An angle sensor reads a small magnet on the end of a motor shaft. This part holds the magnet there, on the axis and at the right distance. All distances are from the shaft's end face.

- Shaft: stainless, end face 14.4 mm across, with a central hole of 5 mm diameter, 6.5 mm deep.
- Magnet: disc, 6 mm diameter, 2.5 mm thick, magnetised across its diameter. Its field must not be drawn away.
- Sensor chip: its face is 5.4 mm away, and it wants a gap of about 1.2 mm to the magnet.
- It passes through a 20 mm hole in a wall.
- Up to 1,000 rpm, no load beyond its own weight; indoors, to 75 °C.
- 5,000 a year.

Steel round the magnet would draw off the field that the chip has to read. Brass C360 does not, and it turns quickly from bar, stem first and then the cup.

The head is 4.2 mm high, which leaves 5.4 − 4.2 = 1.2 mm to the chip with the magnet flush. Its cup is 2.5 mm deep and 6.1 mm wide, so the magnet drops in with room for glue. Below it, 1.7 mm of brass keeps the magnet off the shaft.

At 9 mm the head leaves 1.45 mm of wall round the magnet. It rests squarely on the shaft's end face and sets the distance. The stem is 4.96 mm in a 5 mm hole, so it centres within 0.02 mm and still takes adhesive. It is 5 mm long and ends 1.5 mm short of the hole's floor, so surplus glue cannot lift the head. The rim and the stem's tip have 0.3 mm chamfers.

The model, in build123d:

```python
"""Magnet carrier."""

from build123d import *

LEAD_IN = 0.3
CARRIER_D, CARRIER_H, STEM_D, STEM_L, STEM_PLAY = 9, 4.2, 5, 5, 0.04
SENSE_D, SENSE_T = 6, 2.5  # the encoder's magnet


def section(points):
    """A half section (radius, z) to revolve."""
    with BuildSketch(Plane.XZ) as sketch:
        Polygon(*points, align=None)
    return sketch.sketch


CUP_D = SENSE_D + 0.1

stem = (STEM_D - STEM_PLAY) / 2
with BuildPart() as carrier:
    revolve(section([(0, -STEM_L), (stem - LEAD_IN, -STEM_L), (stem, LEAD_IN - STEM_L), (stem, 0), (CARRIER_D / 2, 0),
                     (CARRIER_D / 2, CARRIER_H), (0, CARRIER_H)]), Axis.Z)
    with Locations((0, 0, CARRIER_H)):
        Hole(CUP_D / 2, SENSE_T)
    chamfer(carrier.edges().group_by(Axis.Z)[-1], LEAD_IN)

result = carrier.part
```
